- Closes the opening behind an oven chamber and carries the blower motor and two heating elements.
- Datum: the motor's axis; angles from vertical.
- Opening 184 mm across. Round it, twelve M4 fixings on a radius of 102 mm, every 30°, press a graphite gasket.
- 12 mm shaft through the centre, inside a 16 × 1 mm metal tube that is welded on behind against microwaves.
- Motor, 3.1 kg: four M5 screws on a radius of 55 mm, at 45° to the vertical, on 30 mm spacers. Its far end has its own support.
- Element legs, M10 × 1: radius 70 mm, 11° either side of the top; radius 83 mm, 11° either side of the bottom.
- Chamber air at 250 °C, elements near 600 °C, 2,450 MHz inside: no open gaps.
- 1,500 a year.

A flat disc is enough here, because the twelve fixings hold it flat and the motor's far end is supported elsewhere. It is 304 stainless for the heat and for welding the shaft tube, laser-cut from 2 mm sheet without a single bend.

The disc is 220 mm across. That overlaps the opening by 18 mm all round and leaves 5.6 mm of metal outside the screw holes. Neighbouring fixings are 53 mm apart, so the gasket is pressed at short intervals, for air and microwaves alike.

The centre hole is 14 mm, the same as the tube's bore, so there is no step and the shaft has 1 mm of room all round. The motor's holes are 6.4 mm, for M5 clinch nuts pressed in from the chamber side: the motor is then screwed on from behind without a spanner inside. The element legs pass through 10.4 mm holes and are sealed by their own nuts.

The model, in OpenSCAD:

```openscad
// Blower plate. Origin on the motor's axis, in the face towards the chamber; Z points to the motor, Y points down.

$fn = 96;

THICK = 2;
CLEAR = 4.8;
BLOWER_D = 220;
SLEEVE = [16, 1, 28.5];  // stops microwaves where the shaft leaves the chamber
COILS = [  // radius, bearing of the legs
    [70, 270],  // Inner element
    [83, 90],   // Outer element
];

module polar_holes(radius, angles, d) {
    for (a = angles)
        rotate(a)
            translate([radius, 0])
                circle(d = d);
}

module plate() {
    linear_extrude(THICK)
        difference() {
            circle(d = BLOWER_D, $fn = 360);
            circle(r = SLEEVE[0] / 2 - SLEEVE[1]);
            polar_holes(102, [0 : 30 : 330], CLEAR);
            polar_holes(55, [45 : 90 : 315], 6.4);
            for (coil = COILS)
                polar_holes(coil[0], [coil[1] - 11, coil[1] + 11], 10.4);
        }
}

plate();
```
